The pulley pockets at both ends of a small belt slide are open to dust and fingers. We need a cover for them, 2,000 a year, the same for both ends, where it sits turned over.

Measure from the end block's outer face, with x from the beam's centre line and z from mid-height. The face has a recess 3 mm deep and 24 mm high, from x -22.5 to 30. In its floor is the pocket's mouth, 34 x 23 mm with 5 mm corners, centred on x = -3.5. From x = 21 to 30 a side channel, also 24 mm high, runs on along the block, which is 47 mm long, between two lips. Its outer half should be closed as well, flush with the lips.

Two M3 countersunk screws go in at x 17.25, z ±6.5. The belt passes 8.8 mm below the outer face. There is no load beyond handling. Indoors, dry.

A cover that turns a corner, without load, at 2,000 a year suits injection moulding in ABS.

The face is 3 mm thick and fills the recess flush. That also takes the countersunk heads, which need about 1.9 mm. Above and below, 0.2 mm of play lets the cap drop in. A rib 1.5 mm wide and 1.5 mm high follows the pocket's mouth and locates the cap before the screws go in. It ends 4.5 mm below the outer face, clear of the belt.

The pad that closes the side channel is 24 mm long. Solid, it would be nearly 9 mm thick and would sink as it cools. A slide therefore cores it from one side, leaving walls of about 1.3 to 2.4 mm, and the opening is hidden under a lip of the block. The outer walls of face and pad have 0.6 degrees of draft.

The model, in CadQuery:

```python
"""End cap. Closes the pulley's pocket and wraps round into the channel.

x and z are the brief's. y = 0 is the middle of the block's length, and the outer face lies at y = 23.5.
"""

import cadquery as cq

SIDE = 45  # the extrusion's square section
BLOCK_L = 47
HALF = SIDE / 2  # from the centre line to the beam's side
EDGE = 0.5  # chamfer on the end of the rib
CLEAR = {2.5: 2.7, 3: 3.4, 4: 4.5, 5: 5.5, 6: 6.2}  # clearance holes for metric screws, by size
LIP_X = 30
BAY_X, BAY_H = 21, 24  # the channel between the two lips
POCKET_X = (-20.5, 13.5)
POCKET_H = 23
POCKET_R = 5
CAP_T, CAP_L, CAP_WALL, CAP_PLAY, CAP_DRAFT = 3, 24, 2.2, 0.2, 0.6
CAP_RIB_H, CAP_RIB_W = 1.5, 1.5  # locates it in the pocket
CAP_SCREWS = [(17.25, -6.5), (17.25, 6.5)]

CSK_HEAD_D = 6.72  # ISO 10642 M3

end, high = BLOCK_L / 2, BAY_H - 2 * CAP_PLAY


def drafted_block(x, length):
    """A drafted block from x[0] to x[1], running inwards from the outer face."""
    return (
        cq.Workplane("XZ", origin=(sum(x) / 2, end, 0))
        .rect(x[1] - x[0], high)
        .extrude(length, taper=CAP_DRAFT)
    )


def pocket_block(inset):
    """A rounded block as high as the rib, inset from the pocket's wall."""
    return (
        cq.Workplane("XZ", origin=(sum(POCKET_X) / 2, end - CAP_T, 0))
        .rect(POCKET_X[1] - POCKET_X[0] - 2 * inset, POCKET_H - 2 * inset)
        .extrude(CAP_RIB_H)
        .edges("|Y")
        .fillet(POCKET_R - inset)
    )


def cap_core():
    # The hollow in the cap's side pad, under a lip of the block
    x, y = (BAY_X + CAP_PLAY + CAP_RIB_W, LIP_X - CAP_WALL), (BLOCK_L / 2 - CAP_L + CAP_WALL, BLOCK_L / 2 - CAP_WALL)
    mouth = cq.Sketch().rect(y[1] - y[0], x[1] - x[0]).vertices().fillet(1).reset()
    return (
        cq.Workplane("YX", origin=(sum(x) / 2, sum(y) / 2, BAY_H / 2))
        .placeSketch(mouth)
        .extrude(BAY_H - CAP_WALL, taper=CAP_DRAFT)
        .faces("<Z")
        .edges()
        .fillet(0.6)
    )


rib = (
    pocket_block(CAP_PLAY)
    .faces("<Y")
    .edges()
    .chamfer(EDGE)
    .cut(pocket_block(CAP_PLAY + CAP_RIB_W))
)

cap = (
    drafted_block((-HALF, LIP_X), CAP_T)
    .union(drafted_block((BAY_X + CAP_PLAY, LIP_X), CAP_L))
    .union(rib)
    .cut(cap_core())
)

result = (
    cap.copyWorkplane(cq.Workplane("ZX", origin=(0, end, 0)))
    .pushPoints([(z, x) for x, z in CAP_SCREWS])
    .cskHole(CLEAR[3], CSK_HEAD_D, 90, depth=CAP_T)
)
```
